A printer's paper bar sits on a lever that must stay down by itself, and stay up by itself when raised 50°. One spring at each end does this; this one is for the left end, 30,000 a year.

Seen from the side, from the lever's pivot:
- A fixed post, 3 mm in diameter, stands 9 mm straight in front, with a groove 2.4 mm in diameter and 0.7 wide. The groove's middle is 1.5 mm from the post's free end.
- The lever's cheek has a 1.6 mm hole, 17 mm from the pivot. With the bar down it lies 40° below the post's direction; it rises with the bar.
- Across the machine, the cheek's inner face is 2.5 mm outboard of the groove's middle. The cheek is 1.2 thick, and a fixed wall stands 0.8 beyond it.
- Each spring should give about 1 N at the bar, 23.5 mm from the pivot, when it is down.
- Hand use, indoors.

Post and hole are 11.6 mm apart with the bar down, 8.0 when they line up with the pivot at 40°, and 8.3 at 50°. A spring that pushes them apart therefore holds the bar at both ends of its swing.

I use a torsion spring of 0.6 mm spring steel, with 3.3 coils of 5 mm mean diameter and legs that reach 8.4 mm from the coil's axis. The eye is 3.1 mm inside and lies in the post's groove; the other leg ends in a hook that passes outward through the cheek. The coils rise 2.1 mm toward the cheek and just clear it, and the hook's end stops 0.2 short of the wall. For the left end it is wound left-handed.

The eye has to slip over the post's 3 mm end. One of 2.5 mm, close round the groove, would be 0.5 mm too small. Forcing it over would stretch the wire's skin by 0.3 × (1/1.55 - 1/1.8) = 2.7%, of which only about 1% is elastic, so the eye would stay bent open. At 3.1 mm it passes freely, and the spring's own push keeps it in the groove, which is 0.3 deep. The push sets the eye 0.35 mm off the post's axis; this opens the legs by about 3° all through the swing, and hardly alters how far they close.

The legs bend too, and count as 0.35 of a coil more. The rate is 206,000 × 0.6⁴/(64 × 5 × 3.65) = 23 N mm per radian. Passing dead centre closes the legs from 88° to 57°, which adds about 12 N mm. The free angle sets the force at the bar, and trial windings must settle it.

The part in CadQuery (millimetres):

```python
"""Bar spring A, as it lies with the bar down.

The origin is the post's axis at the middle of its groove; x points to the rear, y up, and -z outboard to the cheek.
"""

import cadquery as cq
from math import acos, atan2, cos, degrees, dist, radians, sin


def polar(r, angle, at=(0, 0)):
    return at[0] + r * cos(radians(angle)), at[1] + r * sin(radians(angle))


def bearing(a, b):
    return degrees(atan2(b[1] - a[1], b[0] - a[0]))


def offset_from(a, b):
    return b[0] - a[0], b[1] - a[1]


def apex(a, from_a, b, from_b, hand):
    """The point at two distances from a and b, left (1) or right (-1) of the line between them."""
    d = dist(a, b)
    return polar(from_a, bearing(a, b) + hand * degrees(acos((from_a**2 + d**2 - from_b**2) / (2 * from_a * d))), a)


BAIL = (133, 84)
STOP_R = 9
BAIL_STOP = polar(STOP_R, 180, BAIL)
TOGGLE_HOLE = polar(17, 220, BAIL)  # it passes the stop post 10 degrees before the bar is up
TOGGLE_WIRE, TOGGLE_R, TOGGLE_EYE, TOGGLE_LEG, TOGGLE_COILS, TOGGLE_PITCH, TOGGLE_HOOK = 0.6, 2.5, 1.85, 8.4, 3, 0.62, (1, 1.2)  # the eye passes the post's 3 mm end; hook: radius, straight


def toggle_legs():
    """The bar spring's coil, from its eye; the heading and length of the leg that comes from the eye, and of the one that goes on to the hook."""
    hook = offset_from(BAIL_STOP, TOGGLE_HOLE)
    centre = apex((0, 0), TOGGLE_LEG, hook, TOGGLE_LEG, -1)
    lean, splay = acos((TOGGLE_R - TOGGLE_EYE) / TOGGLE_LEG), acos(TOGGLE_R / TOGGLE_LEG)
    return centre, (bearing((0, 0), centre) + degrees(lean) - 90, TOGGLE_LEG * sin(lean)), (bearing(centre, hook) + 90 - degrees(splay), TOGGLE_LEG * sin(splay) - TOGGLE_HOOK[0])


def make_bar_spring_b():
    """A torsion spring whose legs push apart: its eye lies on the stop post, its hook in the lever's cheek."""
    centre, (first, _), (second, leg) = toggle_legs()
    rise, (bend, straight) = TOGGLE_PITCH * (TOGGLE_COILS + (second - first) % 360 / 360), TOGGLE_HOOK

    coil = (
        cq.Workplane("XY", origin=(*centre, -0.31))
        .circle(TOGGLE_R + TOGGLE_WIRE / 2 + 0.01)
        .circle(TOGGLE_R - TOGGLE_WIRE / 2 - 0.01)
        .extrude(rise + 0.62)
    )

    eye_start = polar(TOGGLE_EYE, first)
    eye_path = (
        cq.Workplane("XY")
        .moveTo(*eye_start)
        .threePointArc(polar(TOGGLE_EYE, first + 135), polar(TOGGLE_EYE, first + 270))
        .lineTo(*polar(TOGGLE_R, first - 90, centre))
    )
    eye = (
        cq.Workplane(cq.Plane(origin=(*eye_start, 0), xDir=(0, 0, 1), normal=(*polar(1, first + 90), 0)))
        .circle(TOGGLE_WIRE / 2)
        .sweep(eye_path)
    )

    hook_start = (*polar(TOGGLE_R, second - 90, centre), rise)
    along = (*polar(1, second), 0)
    hook_path = (
        cq.Workplane(cq.Plane(origin=hook_start, xDir=along, normal=(*polar(1, second - 90), 0)))
        .moveTo(0, 0)
        .lineTo(leg, 0)
        .threePointArc(polar(bend, -45, (leg, bend)), (leg + bend, bend))
        .lineTo(leg + bend, bend + straight)
    )
    hook = (
        cq.Workplane(cq.Plane(origin=hook_start, xDir=(0, 0, 1), normal=along))
        .circle(TOGGLE_WIRE / 2)
        .sweep(hook_path)
    )
    return coil.union(eye).union(hook)


result = make_bar_spring_b().mirror("XY")
```
